The moving iron of a contactor's solenoid: it lifts a shaft that closes the contacts. Heights are from its lower face at rest.

- It slides in a plain bearing of 16 mm bore that reaches from -2 to 10 mm.
- It must rise 3.5 mm and then stop flat on a steel pole at 15.6 mm. The coil holds it there with about 90 N.
- At rest it sits on a rubber ring, 15.4 mm outside and 8 mm inside.
- A return spring, 8.5 mm across, pushes it off the pole. It must be 10 mm long at rest and 6.5 mm when closed.
- The shaft has an M4 x 0.5 thread, 7 mm long. It is turned in this part to set the contacts, then locked; a tool must be able to hold this part from below.
- The space is closed and full of nitrogen, which mustn't brake the motion.
- 200,000 a year.

Pole face, thread and running diameter must be true to each other, so I turn them in one chucking from free-cutting low-carbon steel, which is also soft enough magnetically. Nickel protects it.

The length is what the stroke leaves: 15.6 - 3.5 = 12.1 mm. A diameter of 15.92 mm gives 0.04 mm a side in the bearing, which keeps the magnetic side gap small.

The spring sinks into a pocket 9 mm across and 6.5 mm deep, exactly its closed length, so the face can land flat on the pole. Any gap left there would cost holding force. The thread has the remaining 5.6 mm.

A 1.8 mm hole, 6.25 mm off the axis, lets the gas pass from one end to the other and takes the setting tool's pin. It leaves about 0.8 mm of steel on either side. The rubber ring covers it only when the plunger has landed.

CAD program (FreeCAD, mm):

```python
"""Plunger."""

import FreeCAD as App
import Part
from FreeCAD import Vector

FIT = 0.1
HOUSING_FLOOR = 1.8
STROKE = 3.5
CUP_T = 1.5
BOBBIN_H = 17.5
BUFFER_T = 2
PLUNGER_D, POLE_CHAMFER, PLUNGER_CHAMFER = 15.92, 0.3, 0.5
SEAT_D, SEAT_DEPTH, VENT_D, VENT_X = 9, 6.5, 1.8, 6.25
SHAFT_D = 4
SLEEVE_Z = HOUSING_FLOOR + CUP_T
BOBBIN_Z = SLEEVE_Z + FIT  # the coil's bobbin clears the iron cup's floor by this much
PLATE_Z = BOBBIN_Z + BOBBIN_H
PLUNGER_Z = SLEEVE_Z + BUFFER_T
PLUNGER_H = PLATE_Z - STROKE - PLUNGER_Z

plunger = Part.makeCylinder(PLUNGER_D / 2, PLUNGER_H)
bottom = [e for e in plunger.Edges if abs(e.CenterOfMass.z) < 1e-4]
plunger = plunger.makeChamfer(PLUNGER_CHAMFER, bottom)
top = [e for e in plunger.Edges if abs(e.CenterOfMass.z - PLUNGER_H) < 1e-4]
plunger = plunger.makeChamfer(POLE_CHAMFER, top)

shaft_hole = Part.makeCylinder(SHAFT_D / 2, PLUNGER_H + 2, Vector(0, 0, -1))
seat = Part.makeCylinder(SEAT_D / 2, SEAT_DEPTH + 1, Vector(0, 0, PLUNGER_H - SEAT_DEPTH))
# lets the gas pass, so that it doesn't brake the plunger; takes the setting tool's pin
vent = Part.makeCylinder(VENT_D / 2, PLUNGER_H + 2, Vector(VENT_X, 0, -1))
plunger = plunger.cut(shaft_hole).cut(seat).cut(vent)

result = plunger.removeSplitter()
Part.show(result)
```
